Ten identical pieces join the side plates of an underwater vehicle to its crosspieces, at right angles. That makes 20 a year.

Take the inside corner, where the two 5 mm plates meet, as datum. Each plate has two M3 holes, 16 mm from the corner and 20 mm apart, centred on the crosspiece's 40 mm width. The screw heads sit inside the corner on 9 mm washers; head and washer are 3.8 high. Keep within 30 mm of the corner along both plates, since a driver passes beyond that.

When someone lifts the vehicle by one thruster, up to 30 N tries to open or close the corner at the screws. The frame must stay square. The piece is always wet, and every gram over the weight of water has to be floated with foam.

The corner must resist opening, at little weight in water. Solid ASA is only 7% denser than water, and a print needs no tooling.

Both legs are 25 long, 40 wide and 4 thick. At the corner, 30 N x 16 mm = 480 N mm. A bare leg has a section modulus of 40 x 4² / 6 = 107 mm³ and would see 4.5 MPa, across the print's layers. A 3 mm gusset at each edge raises that modulus about eightfold and keeps the angle.

The gussets leave 34 mm between them. The washers span 29, so they lie flat. The bracket prints lying on one leg, and the gussets carry the other as it rises. The holes are 3.4, for M3.

The model, in CadQuery:

```python
"""Corner bracket."""

import cadquery as cq

M3_CLEAR = 3.4
STRIP_W = 40
PITCH = 20
BRACKET_LEG, BRACKET_T, BRACKET_HOLE, GUSSET_T = 25, 4, 16, 3

bracket = (
    cq.Workplane("XZ")
    .polyline([(0, 0), (BRACKET_LEG, 0), (BRACKET_LEG, BRACKET_T + 1), (BRACKET_T + 1, BRACKET_LEG), (0, BRACKET_LEG)])
    .close()
    .extrude(STRIP_W / 2, both=True)
    .edges("|Y and (not <X) and (not <Z)")
    .fillet(2)
)
bracket = bracket.cut(
    cq.Workplane("XY")
    .box(BRACKET_LEG, STRIP_W - 2 * GUSSET_T, BRACKET_LEG, centered=(False, True, False))
    .translate((BRACKET_T, 0, BRACKET_T))
)
for leg, holes in (
    ("XY", [(BRACKET_HOLE, k * PITCH / 2) for k in (-1, 1)]),
    ("YZ", [(k * PITCH / 2, BRACKET_HOLE) for k in (-1, 1)]),
):
    bracket = bracket.cut(cq.Workplane(leg).pushPoints(holes).circle(M3_CLEAR / 2).extrude(BRACKET_T))

result = bracket
```
